In a flat server, expansion cards lie on their side, plugged into an upright riser board. This bracket joins card and riser board into a unit that a hand lifts out. Take x from the bracket's left side, y back from the rear wall's inner face, z from the server's underside. The lid is at z = 42.09, the next bracket begins at x = 86, and memory stands in front of y = -250. The riser board's near face is at x = 10, with 3.2 mm holes at y = -155 and -25, z = 30. Its top edge is at z = 40, from y = -165 to -15, and the card's body begins at x = 23.17. The card's steel end plate is 0.86 mm thick with its front at y = -1; its toe is at x = 3 to 10, z = 31, and its screw tab lies against x = 82.17, with an M3 screw at y = 5.5, z = 31. The rear wall's top flange has a slot 52.6 mm wide, centred at x = 47, from y = 11.4 to 13.8. From x = 77.2 to 86.4 the flange is notched, from the wall back to y = 11.4, to let the card's screw tab and its nut drop in. A card weighs 130 g. Each server takes two: 40,000 a year.

The bracket must reach three faces of a card and still leave air above it, so I fold it from one 0.91 mm galvanised sheet in a progressive die. An upright side carries the riser board on two 10 mm standoffs, clinched into 4.2 mm holes.

The top lies just under the lid. It is only 35 mm wide along the card and widens to 85 mm at the rear, where the card's end plate is held. A shallow rib, 104 mm long and 0.8 mm high, stiffens the narrow part.

At the rear, a 52 mm wide hook drops into the wall's slot and fixes the unit fore and aft. One tab takes a clinch nut for the card's screw. Another stands just in front of the toe, which is then held between tab and wall without a screw.

For lifting there is a strap at the rear, in a hole of 18 × 27 mm, and a perforated tongue at the front. The hole alone does not serve: the riser board's edge stands 1.2 mm under the sheet there, and only 11.6 mm is free between board and card, too little for a finger to hook in. So a rivet holds a polyester strap, 15 mm wide and 0.25 mm thick, under the sheet. Its 3.1 mm hole, at x = 17.5, y = -38.6, lies midway between the strap's hole and the rib, and is countersunk to keep the head flush under the lid. The strap comes up through its hole and folds into it under the lid; with it, both ends can be raised together.

The model, in CadQuery:

```python
"""Riser bracket. s = 1 holds its card to the right, s = -1 to the left."""

import cadquery as cq

HEIGHT = 43
T = 0.91
RIM = HEIGHT - T
RIVET_HOLE, RIVET_HEAD = 3.1, 4.4
CLINCH_HOLE = 4.2
CARD_T = 1.57
RISER_W = 85
STEM = 35
RISER_FRONT = -176
HOOK = (47, 52, 13)
RISER_X, RISER_POSTS, RISER_POST_Z, RAIL_RIVETS = 10, (-155, -25), 30, (-140, -40)
RISER_RIB, RISER_RIB_AT = (104, 16, 0.8), (17, -96)
CARD_Z = 31
SLOT_SEAT = 3.4
EDGE_X = RISER_X + CARD_T + SLOT_SEAT
CARD_TAB = 67.2
CARD_SCREW_Y = 5.5
SEAT_X = EDGE_X + CARD_TAB


def level(z):
    return cq.Workplane("XY", origin=(0, 0, z))


def front(y):
    return cq.Workplane("XZ", origin=(0, y, 0))


def side(x):
    return cq.Workplane("YZ", origin=(x, 0, 0))


def strip(plane, path, width, t=T, bend=1):
    """Bent sheet: path is its middle line on the plane, which halves its width."""
    a, b, c = [cq.Vector(*p) for p in path]
    u, v = (a - b).normalized(), (c - b).normalized()
    len_a, len_c = (a - b).Length, (c - b).Length
    h, r = t / 2, (bend + 0.5) * t

    def at(i, j):
        p = b + u * i + v * j
        return p.x, p.y

    return (
        plane.workplane(offset=-width / 2)
        .moveTo(*at(len_a, -h))
        .lineTo(*at(r, -h))
        .tangentArcPoint(at(-h, r), relative=False)
        .lineTo(*at(-h, len_c))
        .lineTo(*at(h, len_c))
        .lineTo(*at(h, r))
        .tangentArcPoint(at(r, h), relative=False)
        .lineTo(*at(len_a, h))
        .close()
        .extrude(width)
    )


def holes(plane, points, d, reach=3):
    return plane.workplane(offset=-reach).pushPoints(points).circle(d / 2).extrude(2 * reach)


def emboss(body, plane, size, r):
    """A rib that rises from the sheet under the plane, with flanks at 45 degrees."""
    length, width, height = size
    foot = (
        cq.Sketch()
        .rect(length + 2 * height, width + 2 * height)
        .vertices()
        .fillet(r + height)
    )
    rib = cq.Workplane(plane).placeSketch(foot).extrude(height, taper=45)
    return body.union(rib.translate(plane.zDir * T)).cut(rib)


DOWN = (0, 0, -1)
s = 1

z, (hook_x, hook_w, hook_y), root, end = RIM - T / 2, HOOK, 3, -4

top = (
    level(RIM)
    .polyline([
        (root, RISER_FRONT), (STEM, RISER_FRONT), (STEM, -55), (RISER_W, -25), (RISER_W, 0),
        (SEAT_X - 4, 0), (SEAT_X - 4, hook_y - 3), (root, hook_y - 3),
    ])
    .close()
    .extrude(-T)
    .edges("|Z")
    .filter(lambda e: abs(e.Center().x - STEM) < 1e-4)
    .fillet(6)
)
if s < 0:
    top = top.union(
        level(RIM)
        .polyline([
            (10, RISER_FRONT), (10, -239), (21, -239), (21, -214),
            (28, -211), (28, -203), (22, -196), (22, RISER_FRONT),
        ])
        .close()
        .extrude(-T)
    )
# hole that the lifting strap comes up through, and the countersunk hole for the strap's rivet
top = top.cut(level(RIM).center(STEM / 2, -20.5).rect(18, 27).extrude(-T).edges("|Z").fillet(3))
top = top.faces(">Z").workplane(origin=(STEM / 2, -38.6, RIM)).cskHole(RIVET_HOLE, RIVET_HEAD, 90)
mesh = [(33 + 5 * i, -3 - 5 * j) for i in range(10) for j in range(6) if 3 * i + 5 * j < 42]
top = top.cut(level(RIM).pushPoints(mesh).rect(3.5, 3.5).extrude(-T))
if s > 0:
    top = top.cut(level(RIM).center(17, -163).circle(2.5).extrude(-T))
    top = top.cut(level(RIM).center(17, -163 - 4.5).slot2D(9, 2.2, 90).extrude(-T))
else:
    top = top.cut(level(RIM).center(16, -187).circle(2.5).extrude(-T))

bracket = top.union(
    strip(front((RISER_FRONT + end) / 2), [(T / 2, 20), (T / 2, z), (root, z)], end - RISER_FRONT)
)
bracket = bracket.union(strip(side(hook_x), [(hook_y - 3, z), (hook_y, z), (hook_y, 36)], hook_w))

# The card's bracket is screwed to one tab, and its toe lies between the other and the rear wall
bracket = bracket.union(
    strip(
        front(CARD_SCREW_Y),
        [(SEAT_X - 6, z), (SEAT_X - T / 2, z), (SEAT_X - T / 2, CARD_Z - 6)],
        2 * (hook_y - 3 - CARD_SCREW_Y),
    )
)
bracket = bracket.cut(holes(side(SEAT_X), [(CARD_SCREW_Y, CARD_Z)], CLINCH_HOLE))
bracket = bracket.union(strip(level(CARD_Z), [(T / 2, end - 2), (T / 2, -1.6), (8.5, -1.6)], 10))

# the tongue that it is lifted by
tongue = (
    side(0)
    .center(RISER_FRONT - 17, 30)
    .slot2D(54, 15)
    .extrude(T)
    .cut(side(0).center(RISER_FRONT - 17 - 3, 30).rarray(6, 6, 6, 2).rect(4, 3.5).extrude(T))
)
bracket = bracket.union(tongue)
bracket = bracket.cut(holes(side(0), [(y, RISER_POST_Z) for y in RISER_POSTS], CLINCH_HOLE))

if s > 0:
    rib_plane = cq.Plane(origin=(*RISER_RIB_AT, RIM), xDir=(0, 1, 0), normal=DOWN)
    bracket = emboss(bracket, rib_plane, RISER_RIB, 3)
else:
    bracket = bracket.cut(holes(side(0), [(y, RISER_POST_Z) for y in RAIL_RIVETS], RIVET_HOLE))

result = bracket if s > 0 else bracket.mirror("YZ")
```
